What the part does: holds the left ends of ten battery cells in a mower pack, keeps them apart and carries one edge of a circuit board.
- Datum: axis of the lower cell in column 1; y along the columns, z up, x inward from the cells' end plane.
- Cells: 18.4 across, 18.6 at most, 65 long; five columns 19.7 apart, two rows 18.7 apart. Plus ends, with 1.2 mm buttons, face this part in columns 2 and 4.
- Links, 0.2 thick: 29 x 28 over columns 2-3 and 4-5; 10 x 28 over column 1. Leads leave them inward at y -9.9, 29.6 and 69, z -7.2. There each link has a solder tab 4.6 wide, down to z -9.2.
- Board: 1.6 thick, underside z -15.6, edge at x 10.5.
- Housing: floor z -9.6 as far in as x 8.5 and z -24.6 beyond, roof z 28.4 (behind y -7 it slopes down, to z 26 at y -12), side wall x -1.5, rear limit y -12, front limit y 89.3 at a screw post; ribs 2.2 wide rise to z -6.6 between columns 1-2 and 3-4, as far in as x 6.
- Falls of 1 m, cell heat, no spread of fire; 30,000 a year.

Shorts and loose cells are the dangers here, so the holder is one moulding in flame-retardant PC-ABS, 10 mm deep.

Bores of 18.6 take the largest cell and leave 1.1 mm of plastic between columns at the bottom and 0.8 at the mouth. Between the rows only 0.1 would remain, which can't be filled, so a neck 8.7 wide joins the bores there.

A minus end stops at the cell's rim. At a plus end the pocket stops 1.15 mm short of the end plane, and only an 8.4 hole lets the button through. The plastic left there covers the can's rim, which is at minus potential, under the link.

The outer face stands 1.1 beyond the cell ends. Windows in it sink the links, so they can't touch the housing wall. Grooves lead the wires inward.

Two legs below, in the valleys without a lead, grip the board's edge in slots. Grooves in the same valleys fit over the housing's ribs and fix the holder lengthwise.

The part in CadQuery (millimetres):

```python
"""Left holder, in the pack's coordinates: x = 0 is midway along the cells, and the brief's datum lies at x -32.5, y -52.5, z 146.6. It is drawn at +x and mirrored at the end."""

import math
import cadquery as cq

DRAFT = 0.6
SHUT_OFF = 3.5  # the lean of the neck's sides
BOARD_T = 1.6
PACK_WALL = 2
PACK_SHOULDER_Z = 135
PACK_TOP = 177
CELL_ROOM = 18.7
CELL_L = 65
CELL_PITCH = 19.7
CELL_Y = -52.5
CELL_Z = 146.6
CELL_BUTTON, CELL_POLES = 1.2, (1, -1, 1, -1, 1)  # the side on which each column has its plus ends
CELL_COLUMNS = [CELL_Y + k * CELL_PITCH for k in range(5)]
CELL_ROWS = (CELL_Z, CELL_Z + CELL_ROOM)
VALLEYS = [y + CELL_PITCH / 2 for y in CELL_COLUMNS[:-1]]
LINK_H = 28
LINK_W = 29
END_LINK_W = 10
LINK_TAB_W = 4.6
LEAD_Z = 139.4
LINK_Z = sum(CELL_ROWS) / 2
LINKS = [((1, -1)[k % 2], y) for k, y in enumerate(VALLEYS)]  # side, y
END_LINKS = [(-1, CELL_COLUMNS[0]), (1, CELL_COLUMNS[-1])]
HOLDER_X, HOLDER_TOP, HOLDER_BORE, HOLDER_NECK, HOLDER_LEG_X, LEAD_GROOVE = (23.6, 33.6), 174.7, 18.6, 9, 19.5, 2.6
PACK_BOARD_X = 22
PACK_BOARD_Z = 131
SIDES = (-1, 1)


def slope(degrees):
    return math.tan(math.radians(degrees))


def block(y0, y1, z0, z1, x0, x1):
    return cq.Workplane("XY").box(x1 - x0, y1 - y0, z1 - z0, centered=False).translate((x0, y0, z0))


def post(y, z, d, start, end, draft):
    """Round, d across at start, narrowing toward end; a negative draft widens it."""
    length = abs(end - start)
    return cq.Solid.makeCone(
        d / 2, d / 2 - length * slope(draft), length, cq.Vector(start, y, z), cq.Vector(math.copysign(1, end - start), 0, 0)
    )


def legs(side):
    """Where a holder carries the board and fits over the housing's ribs: in the valleys that have no lead."""
    return [y for link_side, y in LINKS if link_side != side]


side = -1

(inner, outer), end, foot = HOLDER_X, CELL_L / 2, PACK_SHOULDER_Z + PACK_WALL
y0, y1 = CELL_COLUMNS[0] - HOLDER_BORE / 2 - 1.1, CELL_COLUMNS[-1] + HOLDER_BORE / 2 + 1.1
last = dict(END_LINKS)[side]
tabs = [*(y for link_side, y in LINKS if link_side == side), last + side * CELL_PITCH / 2]

holder = (
    cq.Workplane("YZ", origin=(inner, 0, 0))
    .polyline([(y0, foot), (y1, foot), (y1, HOLDER_TOP - 4), (y1 - 4, HOLDER_TOP), (y0 + 4, HOLDER_TOP), (y0, HOLDER_TOP - 4)])
    .close()
    .extrude(outer - inner, taper=DRAFT)
    .faces(">X")
    .edges("<Z or >Z")
    .chamfer(0.5)  # clear of the round corners inside the housing
)

leg_bottom, leg_top = PACK_BOARD_Z - 2, foot + 3
holder = holder.union(
    cq.Workplane("ZY", origin=(inner, 0, 0))
    .pushPoints([((leg_bottom + leg_top) / 2, y) for y in legs(side)])
    .rect(leg_top - leg_bottom, 4.6)
    .extrude(inner - HOLDER_LEG_X, taper=DRAFT)
)
holder = holder.cut(block(y0, y1, PACK_BOARD_Z - 0.1, PACK_BOARD_Z + BOARD_T + 0.1, HOLDER_LEG_X - 1, PACK_BOARD_X + 0.1))

# a pocket for each column, which stops a minus end at its rim and a plus end at its shoulder
for y, pole in zip(CELL_COLUMNS, CELL_POLES):
    floor = end - (CELL_BUTTON - 0.05) * (pole == side)
    for z in CELL_ROWS:
        holder = holder.cut(post(y, z, HOLDER_BORE, floor, inner, -1))
    neck = HOLDER_NECK / 2 - 0.15
    mouth = neck + (floor - inner) * slope(SHUT_OFF)
    holder = holder.cut(
        cq.Workplane("XY", origin=(0, 0, PACK_SHOULDER_Z))
        .polyline([(inner, y - mouth), (floor, y - neck), (floor, y + neck), (inner, y + mouth)])
        .close()
        .extrude(PACK_TOP - PACK_SHOULDER_Z)
    )
    if pole == side:
        holder = holder.cut(
            cq.Workplane("YZ", origin=(floor, 0, 0))
            .pushPoints([(y, z) for z in CELL_ROWS])
            .circle((HOLDER_NECK - 0.6) / 2)
            .extrude(end - floor)
        )

# the hollows between the pockets
for sign, y in zip(SIDES, (CELL_COLUMNS[0], CELL_COLUMNS[-1])):
    holder = holder.cut(post(y + sign * (HOLDER_BORE / 2 - 2.1), LINK_Z, 3.2, inner, end - 1, 1))
for y in VALLEYS:
    for z, d in ((LINK_Z, 5.8), (HOLDER_TOP - 2.8, 3)):
        holder = holder.cut(post(y, z, d, inner, end, 1))

# windows for the links and their tabs; grooves for the leads and the housing's ribs
windows = [(y, LINK_W) for y in tabs[:-1]] + [(last, END_LINK_W)]
for y, w in windows:
    holder = holder.cut(block(y - w / 2 - 0.4, y + w / 2 + 0.4, LINK_Z - LINK_H / 2 - 0.4, LINK_Z + LINK_H / 2 + 0.4, end, outer))
for y in tabs[:-1]:
    holder = holder.cut(block(y - LINK_TAB_W / 2 - 0.4, y + LINK_TAB_W / 2 + 0.4, foot - 1, CELL_Z, end, outer))
holder = holder.cut(block(*sorted((last + side * 2, last + side * CELL_PITCH)), foot - 1, CELL_Z - 1.5, end, outer))

groove_bottom, groove_top = foot - 1, LEAD_Z + LEAD_GROOVE / 2
for ys, depth in ((tabs, outer - inner), (legs(side), outer - 26)):
    holder = holder.cut(
        cq.Workplane("ZY", origin=(outer, 0, 0))
        .pushPoints([((groove_bottom + groove_top) / 2, y) for y in ys])
        .rect(groove_top - groove_bottom, LEAD_GROOVE + 0.2)
        .extrude(depth, taper=DRAFT)
    )

result = holder.mirror("YZ")
```
